At either end of its ±150° roll, a robot's forearm must run against a fixed pin with polyurethane buffers. We need the moving half of that stop. It sits on the rear face of the joint's output, held by two of the output's own M5 × 35 screws, 66 mm from the axis and 15° either side of the stop's middle. They pass through 21.5 mm of output and should still enter 10 mm of thread. A 6 mm dowel hole, 6.5 deep, lies in the face between them at 64 mm. The buffers are 12 mm across, 66 from the axis, with their middles 15 mm above the face; a fixed wall lies at 21.5. The pin stands opposite the stop at mid-roll, and the buffers end 18 mm either side of its middle. A fixed housing fills everything inside 57.5 mm radius, and at assembly the part must slip through a seal lip of 70.5 mm radius. The drive can push with 3.2 kN. It lives indoors, behind a seal; 400 a year.

The room is a ring only 13 mm wide, so the stop becomes a segment of that ring, from 58.5 to 70 mm radius. It is milled from square C45 bar in two set-ups and zinc plated, except in the dowel's hole.

The nose spans 20° and stands 20 mm high. It covers most of the buffer's face and clears the wall by 1.5. It first touches the buffer's inner edge, 60 mm from the axis, at 180 − 10 − atan(18 / 60) = 153° of roll, 3° past the range. The foot spans 42° and is 8 high, so that it reaches past both screws. Under their heads only 3 mm is left, which keeps 35 − 21.5 − 3 = 10.5 mm of thread engaged. The seats for the heads are 10 mm wide and open to the rim, so a cutter can enter from outside.

The dowel takes the push if the screws slip: 3,200 / 28.3 = 113 MPa in shear. Tipping adds about 3,200 × 15 / 40 = 1.2 kN to the far screw, small beside its preload.

The part in FreeCAD (millimetres):

```python
"""J4 dog. Round the J4 axis, toward -y."""

import math
import FreeCAD as App
import Part
from FreeCAD import Vector

CLEARANCE = {3: 3.4, 4: 4.5, 5: 5.5, 6: 6.6, 8: 9, 10: 11, 12: 13.5}
DRILL_POINT = 140

DOWEL = (6, 12)
DOWEL_TIGHT = 5.98
J4_STOP_R = 66
DOG_R, DOG_FOOT, DOG_NOSE, DOG_SEAT = (58.5, 70), (21, 8), (10, 20), 10
DOG_DOWEL_R = 64
DOG_BOLT_SIZE, DOG_BOLT_ANGLES = 5, (255, 285)
DOG_GRIP = 3  # the dog's share alone, without the output's 21.5

ORIGIN, Z = Vector(0, 0, 0), Vector(0, 0, 1)


def sector(half_angle, height):
    """A piece of the dog's ring, centred on -y."""
    solid = Part.makeCylinder(DOG_R[1], height, ORIGIN, Z, 2 * half_angle)
    solid = solid.cut(Part.makeCylinder(DOG_R[0], height))
    return solid.rotated(ORIGIN, Z, 270 - half_angle)


def dowel_hole(x, y, d):
    """A reamed blind hole, up from z = 0."""
    depth = DOWEL[1] / 2 + 0.5
    drill_r = round(d - 0.2, 1) / 2
    drill_depth = depth + 1
    point = drill_r / math.tan(math.radians(DRILL_POINT / 2))
    profile = [(0, 0), (d / 2, 0), (d / 2, depth), (drill_r, depth), (drill_r, drill_depth), (0, drill_depth + point)]
    reamed = Part.makeCylinder(profile[1][0], depth, Vector(x, y, 0))
    drilled = Part.makeCylinder(drill_r, drill_depth, Vector(x, y, 0))
    tip = Part.makeCone(drill_r, 0, point, Vector(x, y, drill_depth))
    return [reamed, drilled, tip]


dog = sector(*DOG_FOOT).fuse(sector(*DOG_NOSE)).removeSplitter()

for angle in DOG_BOLT_ANGLES:
    # for the screws' heads, open to the rim
    seat = Part.makeCylinder(DOG_SEAT / 2, DOG_FOOT[1], Vector(J4_STOP_R, 0, DOG_GRIP))
    mouth = Part.makeBox(0.2 * J4_STOP_R, DOG_SEAT, DOG_FOOT[1], Vector(J4_STOP_R, -DOG_SEAT / 2, DOG_GRIP))
    seat = seat.fuse(mouth).removeSplitter()
    screw = Part.makeCylinder(CLEARANCE[DOG_BOLT_SIZE] / 2, DOG_GRIP, Vector(J4_STOP_R, 0, 0))
    for tool in (seat, screw):
        dog = dog.cut(tool.rotated(ORIGIN, Z, angle))

for tool in dowel_hole(0, -DOG_DOWEL_R, DOWEL_TIGHT):
    dog = dog.cut(tool)

result = dog.removeSplitter()
Part.show(result)
```
